A pool robot that tips over under water should right itself, so we want at least 2 N of net lift high up in its lid.

The room under the lid is x ±90, y 85 to 165 and z 222 to 260, measured in mm from the floor, mid-width and midway between the axles, y rearward. At z 260 the lid's ribs give a flat stop. Two posts, about 8 across, come down at x ±66, y 130, and end at z 240. Each takes a 3.9 screw with a washer 12 across and 1 thick, and the driver comes from below.

The part stays in chlorinated water up to 3 m deep, and it mustn't soak that up. We build 5,000 robots a year, with one of these in each.

Lift without soaking up water means closed-cell foam. At 0.1 kg a litre, 2 N needs 0.23 litres. A block of 168 × 52 × 32 mm gives about 0.26 litres after its holes, so it lifts 0.9 × 0.26 = 0.23 kg, or 2.3 N.

It is moulded, because the screw pockets then come with the block. Its top bears on the ribs at z 260. Holes of 8.6 mm pass the posts. From below, pockets 17 mm wide reach up to z 240, where the posts end. The washer seats on the post and its rim catches the foam around the hole. So the screw tightens against plastic and doesn't crush the foam.

The lower edges slope in by 4 mm, and the upright corners are rounded to 8 mm.

The part in CadQuery (millimetres):

```python
"""Float."""

import math
import cadquery as cq

DRAFT = 1
POST = 8
FLOAT_SCREWS, FLOAT_SEAT, FLOAT_TOP = [(66, 130), (-66, 130)], 240, 260
FLOAT = (-84, 84, 98, 150, 8)  # rights the robot under water


def lean(height, draft=DRAFT):
    return abs(height) * math.tan(math.radians(draft))


def outline(by, z):
    """The float's rounded outline, moved inward, at height z."""
    x0, x1, y0, y1, r = FLOAT
    return (
        cq.Sketch()
        .rect(x1 - x0 - 2 * by, y1 - y0 - 2 * by)
        .vertices()
        .fillet(r - by)
        .moved(cq.Location(cq.Vector((x0 + x1) / 2, (y0 + y1) / 2, z)))
    )


block = (
    cq.Workplane("XY")
    .placeSketch(outline(4, 228), outline(1, 232), outline(0, FLOAT_TOP))
    .loft(ruled=True)
)

# a stepped screw hole, widening from the seat toward both ends
z0, z1 = 227, FLOAT_TOP + 1
screw_hole = (
    cq.Workplane("XZ")
    .polyline(
        [
            (0, z0),
            (17 / 2 + lean(FLOAT_SEAT - z0), z0),
            (17 / 2, FLOAT_SEAT),
            ((POST + 0.6) / 2, FLOAT_SEAT),
            ((POST + 0.6) / 2 + lean(z1 - FLOAT_SEAT), z1),
            (0, z1),
        ]
    )
    .close()
    .revolve(360, (0, 0, 0), (0, 1, 0))
)
for x, y in FLOAT_SCREWS:
    block = block.cut(screw_hole.translate((x, y, 0)))

result = block
```
